Work surface of a greasing station; it also holds a part fixture and a greasing head in line. Ten a year.

Positions (x from rear edge, y from near side, mm):
- Frame below: 550 x 1,000 outside, 400 x 880 clear inside. M6 nut slots along y 45 and 955, x 75 and 505.
- Fixture: M8 at x 20 and 300, y 358 and 642; 8 mm dowels at x 160, same y.
- Head, screwed from below: M8 at x 339 and 395, y 424 and 576; 8 mm dowels at x 367.
- Passages: 250 x 60 at (242, 702); 16 round at (318, 820).
- M4 units: (73, 295), (271, 315), (409, 636), (439, 636), (415, 794), (415, 846).
- M5 clips: (390, 372), (362, 636).
- M6: (145, 15), (145, 985), (14, 840).
- Load 750 N anywhere; bare hands, grease.

What matters most is that fixture and head keep their places to each other, so both pairs of dowel holes are reamed in the same plate, in one jig.

I use 12 mm S235. It gives an M8 thread one and a half diameters and a dowel a deep seat, so no unit on top needs a nut below. Over the 400 mm opening, a strip as wide as its span, less the 60 mm passage, sags 750 x 400³ / (48 x 210,000 x 48,960) = 0.10 mm.

The laser cuts the outline and the large passage. Drilling, tapping, reaming and countersinking follow in the jig. Eight countersunk M6 screws hold the plate to the frame's slots and leave the surface flush.

All outer edges get a 0.5 mm chamfer for the hands, and zinc plating keeps off rust. The price is about 50 kg, a two-person lift, and a surface only as flat as the mill rolled it.

CAD program (FreeCAD, mm):

```python
"""Top plate. Its rear edge lies at x = 450, its near side at y = 0 and its underside at z = 0."""

import FreeCAD as App
import Part
from FreeCAD import Vector

Z = Vector(0, 0, 1)
BOTH = (-1, 1)
CLEARANCE = {6: 6.6, 8: 9}  # ISO 273 medium
LEAD_IN = 0.5
PLATE_BREAK = 0.5


def plain(d, spots, sink=0):
    """Cutters for holes through the plate, countersunk from above to the diameter sink."""
    cutters = [Part.makeCylinder(d / 2, TOP_T, p) for p in spots]
    if sink:
        depth = (sink - d) / 2
        cutters += [Part.makeCone(d / 2, sink / 2, depth, p + Z * (TOP_T - depth)) for p in spots]
    return cutters


def reamed(d, spots):
    return plain(d, spots, d + 2 * LEAD_IN)


def clear(m, spots, sink=0):
    return plain(CLEARANCE[m], spots, sink)


def tapped(m, spots):
    """A tapped hole has its major diameter over the length of its thread."""
    return plain(m, spots)


def grid(xs, ys):
    """Every point that the given coordinates make."""
    xs, ys = (v if isinstance(v, tuple) else (v,) for v in (xs, ys))
    return [Vector(x, y, 0) for x in xs for y in ys]


def pair(middle, pitch):
    return (middle - pitch / 2, middle + pitch / 2)


def place(x, y, angle=0):
    return App.Placement(Vector(x, y, 0), App.Rotation(Z, angle))


BASE = 1000
MID = 500
BAR = 60
HALF = 30
SLOT_PITCH = 30
SLOTS = pair(0, SLOT_PITCH)
SPAN = BASE - 2 * BAR
MAST_X = 420
MAST_FRONT = MAST_X + HALF
TOP_T = 12
BENCH_L = BASE - MAST_FRONT
LEG_X = BASE - HALF
REAR_BAR_X = 510
RAISED_L = 245
RAISED_LEG_X = MAST_FRONT + RAISED_L - HALF
GUSSET_SCREW = 40
BUTTON_BOX_SCREWS = grid(pair(0, 52), 0)
BENCH_STOP_AT, STOP_GROMMET, STOP_GROMMET_X = Vector(865, 820, 0), 16, 768
BENCH_STOP = place(BENCH_STOP_AT.x, BENCH_STOP_AT.y, 90)
CLIP_HOLES = [Vector(0, 14, 0)]
VALVE_FACE_Y = 670
PORT_ZS = (20, 44)
GUIDE_W = 132
HEAD_BLOCK_X = 835
CHEEK_T = 20
CHEEK_YS = pair(MID, GUIDE_W + CHEEK_T)
CHECK_HOLES = grid(pair(0, 30), 0)
HEAD_BLOCK_PITCH = 56
HEAD_BLOCK_DOWEL = -18
ARCH_X = 39
FIXTURE_X = 610
FIXTURE_SCREWS = grid(pair(FIXTURE_X, 280), pair(MID, 284))
FIXTURE_DOWELS = grid(FIXTURE_X, pair(MID, 284))
GROMMET, GROMMET_AT = (250, 60), (692, VALVE_FACE_Y + sum(PORT_ZS) / 2)
HEAD_CHECK = place(HEAD_BLOCK_X + ARCH_X, 636)
LEAD_CLIPS = [place(840, 386, 180), place(812, 622)]  # leads of the head's and the nozzle's switches
HUB_AT = place(622, 305)
HUB = (214, 30, 18)
HUB_HOLES = [Vector(s * (HUB[0] / 2 - 8), s * 10, 0) for s in BOTH]
TOP_SCREWS = clear(6, grid((560, 850), pair(MID, SPAN + SLOT_PITCH))
                   + grid((REAR_BAR_X + SLOTS[1], LEG_X + SLOTS[0]), pair(MID, 540)), sink=13.5)
HEAD_BOLTS = clear(8, grid(pair(HEAD_BLOCK_X + HEAD_BLOCK_DOWEL, HEAD_BLOCK_PITCH), CHEEK_YS))
HEAD_DOWELS = reamed(8, grid(HEAD_BLOCK_X + HEAD_BLOCK_DOWEL, CHEEK_YS))
GUSSET_YS = pair(MID, BASE - SLOT_PITCH)
BENCH_EARTH = Vector(MAST_FRONT + 14, 840, 0)
TOP_HOLES = (TOP_SCREWS + HEAD_BOLTS + HEAD_DOWELS
             + plain(STOP_GROMMET, [Vector(STOP_GROMMET_X, BENCH_STOP_AT.y, 0)])
             + tapped(8, FIXTURE_SCREWS)
             + reamed(8, FIXTURE_DOWELS)
             + tapped(6, grid(RAISED_LEG_X - HALF - GUSSET_SCREW, GUSSET_YS) + [BENCH_EARTH]))
for m, at, holes in ((4, HUB_AT, HUB_HOLES), (4, HEAD_CHECK, CHECK_HOLES), (4, BENCH_STOP, BUTTON_BOX_SCREWS),
                     *((5, clip, CLIP_HOLES) for clip in LEAD_CLIPS)):
    TOP_HOLES += tapped(m, [at.multVec(hole) for hole in holes])


def oblong(width, height, radius, at):
    """A block as thick as the plate, with its upright edges rounded."""
    block = Part.makeBox(width, height, TOP_T, Vector(at[0] - width / 2, at[1] - height / 2, 0))
    return block.makeFillet(radius, [e for e in block.Edges if abs(e.CenterOfMass.z - TOP_T / 2) < 0.01])


def break_edges(piece, size):
    """Chamfers the rims of the top and the underside."""
    return piece.makeChamfer(size, [e for e in piece.Edges if abs(e.CenterOfMass.z - TOP_T / 2) > TOP_T / 2 - 0.01])


plate = oblong(BENCH_L, BASE, 2, (MAST_FRONT + BENCH_L / 2, MID))
plate = break_edges(plate, PLATE_BREAK)
plate = plate.cut(oblong(*GROMMET, 14, GROMMET_AT))
plate = plate.cut(TOP_HOLES)

result = plate
Part.show(result)
```
